- End plate of a pivot head. It carries one pivot bush and everything that stops, locks and balances a turning arm.
- Datum: the pivot axis; x backward, y up. An 80 mm tube is joined behind it.
- Bush: 34 mm outside, with a flange on the front face.
- Index plunger, M16 x 1.5, at (130, 0). Clamp stud, M6, at (0, 80). Gas spring anchor at (290, 0).
- The arm's disc turns 3 mm in front. An 18 mm stop pin on it, at radius 56, swings from x to y and reaches 7 mm into this part. Fingers must be kept out of its path.
- Loads: 1.8 kN across the plunger; 600 N from the spring, 31 mm off the front face; 4.1 kN on the stop pin.
- 1,000 a year.

Everything sits on one 12 mm S235 plate, laser cut. A ring of 46 mm radius leaves a 6 mm ledge round the tube for the weld. Two lugs, 44 mm wide, reach out to the clamp and to the plunger and spring.

The stop pin runs in a blind groove, 19 mm wide and 8 deep, over 90 degrees. Four millimetres of steel close it behind and the disc covers it in front, so no finger gets in. The plate fills the quadrant out to 75 mm, which leaves a 9.5 mm rim outside the groove. On the groove's end the pin presses with 4,100 / (18 x 7) = 33 N/mm².

Where the long lug leaves the quadrant, plunger and spring bend it in its plane to 32 N/mm², and the spring's offset adds about 21.

Welding distorts the plate, so bush seat, groove and threads are machined afterwards. The seat's mouth is chamfered by 2 mm to clear the radius under the bush's flange.

CAD program (OpenSCAD, mm):

```openscad
/* Head flange. Its long lug carries the index plunger and the gas spring, its short one the clamp. The tilt stop runs in a blind groove, which the index disc covers. */

$fn = 192;

BUSH_D = 34;
BUSH_CHAMFER = 2;
RING_R = 46;
LUG_W = 44;
HEAD_FLANGE_T = 12;
TILT = 90;
INDEX_R = 130;
PLUNGER_D = 16;
CLAMP_R = 80;
CLAMP_D = 6;
TILT_STOP_R = 56;
GROOVE_W = 19;
GROOVE_DEPTH = 8;
GROOVE_RIM = 19;
ANCHOR_R = 290;
eps = 0.01;

function polar(r, angle) = [r * cos(angle), r * sin(angle)];

INDEX_AT = [INDEX_R, 0];
ANCHOR_AT = [ANCHOR_R, 0];
CLAMP_AT = polar(CLAMP_R, TILT);

rim_r = TILT_STOP_R + GROOVE_RIM;
groove_in = TILT_STOP_R - GROOVE_W / 2;
groove_out = TILT_STOP_R + GROOVE_W / 2;

module sector(r) {
    steps = ceil($fn * TILT / 360);
    polygon(concat([[0, 0]], [for (i = [0:steps]) polar(r, TILT * i / steps)]));
}

module lug(at) {
    hull() {
        circle(d = LUG_W);
        translate(at) circle(d = LUG_W);
    }
}

module outline() {
    // corners where the lugs meet the ring and the groove's rim
    offset(r = -10) offset(delta = 10) {
        sector(rim_r);
        circle(RING_R);
        lug(ANCHOR_AT);
        lug(CLAMP_AT);
    }
}

module hole(d, at = [0, 0]) {
    translate([at[0], at[1], -eps])
        cylinder(d = d, h = HEAD_FLANGE_T + 2 * eps);
}

module groove() {
    difference() {
        sector(groove_out);
        circle(groove_in);
    }
    for (angle = [0, TILT])
        translate(polar(TILT_STOP_R, angle)) circle(d = GROOVE_W);
}

difference() {
    linear_extrude(HEAD_FLANGE_T) outline();

    // the chamfer clears the radius under the bush's flange
    hole(BUSH_D);
    translate([0, 0, HEAD_FLANGE_T - BUSH_CHAMFER])
        cylinder(r1 = BUSH_D / 2, r2 = BUSH_D / 2 + BUSH_CHAMFER + eps, h = BUSH_CHAMFER + eps);

    hole(PLUNGER_D, INDEX_AT);
    hole(CLAMP_D, CLAMP_AT);
    hole(9, ANCHOR_AT);

    // tilt stop groove
    translate([0, 0, HEAD_FLANGE_T - GROOVE_DEPTH])
        linear_extrude(GROOVE_DEPTH + eps) groove();
}
```
